Design the moving valve body of an air pressure regulator. Supply pressure, up to 16 bar, must not push it either way. Heights are from the valve seat, an 8 mm opening that it closes from below, in mm.

- Seal: a rubber cone, 5 to 10.5 diameter, bonded on between −1.5 and +0.8.
- Pin: pushes from above. Its 2.52 foot, 4 long, enters at +1 and brings outlet pressure through a 1.2 bore.
- Guide: a plastic cup of 8 bore from −17.5 to a shoulder at −23.5, closed below. Outlet pressure must reach it.
- O-ring: 5.5 × 1.5, in that bore.
- Spring: 6.3 outside, 4.5 inside, standing at −33.5 and 12.5 long when fitted, 19 N.

Supply air rises around the valve through a bore that widens from 9.6 mm at −13 to 11 mm at −6.5, then a 13 mm one. The lift is 2, or 2.5 at most, and opens 39 mm². Oily air, 0 to 50 °C; 50,000 a year.

To ignore the supply, the valve needs equal areas above and below. Its piston runs in an 8 mm bore, as wide as the seat, and outlet pressure acts on both ends. A plain poppet would feel 0.3 MPa × 50 mm² = 15 N from a 3 bar change in supply.

All its surfaces are round, so it is turned from brass bar, which cuts fast and doesn't rust in wet air.

A 2.3 mm hole runs right through and carries outlet pressure into the cup. Its upper 5 mm is opened to 2.5 mm as a press fit for the pin.

The 10.5 mm head backs the rubber. Below it a 4.5 mm neck leaves about 57 mm² where the bore is 9.6 mm, more than the open valve's 39 mm².

The piston is 7.8 mm in diameter. Its groove squeezes the O-ring from 1.5 to 1.25 mm, or 17%. A 4.2 mm tail centres the spring, and the piston's edge lands on the cup's shoulder after 2.5 mm.

The model, in FreeCAD:

```python
"""Poppet."""

import FreeCAD as App
import Part
from FreeCAD import Vector

PIN_FIT = 2.5
PIN_GRIP = 4
HEAD_D, NECK_D, PISTON_D, PISTON_TOP, PISTON_END, POPPET_END = 10.5, 4.5, 7.8, -16, -21, -23


def profile(points):
    """A closed outline."""
    corners = [Vector(x, 0, z) for x, z in points]
    return Part.Face(Part.makePolygon(corners + corners[:1]))


NOSE_D, NOSE_Z, SEAL_Z, HEAD_Z = 5, 1, -1.5, -2.5
POPPET_NOSE = [(NOSE_D / 2 - 0.2, NOSE_Z), (NOSE_D / 2, NOSE_Z - 0.2), (NOSE_D / 2, SEAL_Z), (HEAD_D / 2, SEAL_Z), (HEAD_D / 2, HEAD_Z)]
POPPET_NECK = [(NECK_D / 2, HEAD_Z), (NECK_D / 2, PISTON_TOP)]
RING_Z, POPPET_GROOVE, TAIL_D = (PISTON_TOP + PISTON_END) / 2, 5.5, 4.2
POPPET_PISTON = [
    (PISTON_D / 2 - 0.3, PISTON_TOP),
    (PISTON_D / 2, PISTON_TOP - 0.3),
    (PISTON_D / 2, RING_Z + 1),
    (POPPET_GROOVE / 2, RING_Z + 1),
    (POPPET_GROOVE / 2, RING_Z - 1),
    (PISTON_D / 2, RING_Z - 1),
    (PISTON_D / 2, PISTON_END),
]
POPPET_TAIL = [(TAIL_D / 2, PISTON_END), (TAIL_D / 2, POPPET_END)]

# Through bore, wider at the nose for the pin
BORE_R, PIN_R, PIN_END = PIN_FIT / 2 - 0.1, PIN_FIT / 2, NOSE_Z - (PIN_GRIP + 1)
POPPET_BORE = [(BORE_R, POPPET_END), (BORE_R, PIN_END), (PIN_R, PIN_END), (PIN_R, NOSE_Z)]

outline = profile(POPPET_NOSE + POPPET_NECK + POPPET_PISTON + POPPET_TAIL + POPPET_BORE)
poppet = outline.revolve(Vector(0, 0, 0), Vector(0, 0, 1), 360)

result = poppet
Part.show(result)
```
